An industrial robot stands on a welded pedestal. This part is the upright body between its two horizontal plates.

- Joins a foot plate and a top plate, whose facing surfaces are 482 mm apart; welded to both.
- Stays between Ø560 (plate opening, with cables hanging inside) and Ø690 (floor bolts outside), about the swivel axis.
- Two 50 mm wide ribs are welded to its outside, 22° either side of the connector side; keep any joint away from them.
- Carries a tilting moment of 9 kN m, and a twist of 19 kN m when the swivel hits its stop.
- The top may tilt by no more than 0.05 mm per metre.
- Painted, in a factory hall.
- 200 a year.

Stiffness matters more than strength here, so the metal goes far out, with 15 mm left for the weld inside the floor bolts' limit. A closed ring also resists twist far better than legs would. I take Ø660 with an 8 mm wall, in S235, which welds easily.

Under 9 kN m the top tilts by 9×10⁶ × 482 / (210,000 × 8.7×10⁸) = 0.000024, or 0.024 mm per metre, half of what is allowed. The twist of 19 kN m gives only 3.6 MPa of shear.

At 200 a year a rolled plate needs no tooling beyond the rolls. The blank is laser-cut to 482 mm height, so both rims are square for their welds. It closes with a 1 mm gap, and the outer edges are bevelled by 2 mm, so the seam weld has a groove to fill. The seam lies opposite the connector side, clear of both ribs.

CAD program (CadQuery, mm):

```python
"""Drum."""

import cadquery as cq

PLATE, PEDESTAL_Z, FACING = 25, 530, 2  # the top plate is faced after welding
TOP_PLATE = PLATE - FACING
DRUM_D, DRUM_WALL, DRUM_SEAM, SEAM_BEVEL = 660, 8, 1, 2

DRUM_HEIGHT = PEDESTAL_Z - PLATE - TOP_PLATE

seam = cq.Workplane("XY").box(DRUM_SEAM, DRUM_D, DRUM_HEIGHT, centered=(True, False, False))

drum = (
    cq.Workplane("XY")
    .circle(DRUM_D / 2)
    .circle(DRUM_D / 2 - DRUM_WALL)
    .extrude(DRUM_HEIGHT)
    .cut(seam)
    .edges("|Z")
    .edges(">Y")
    .chamfer(SEAM_BEVEL)  # the weld fills this groove
)

result = drum
```
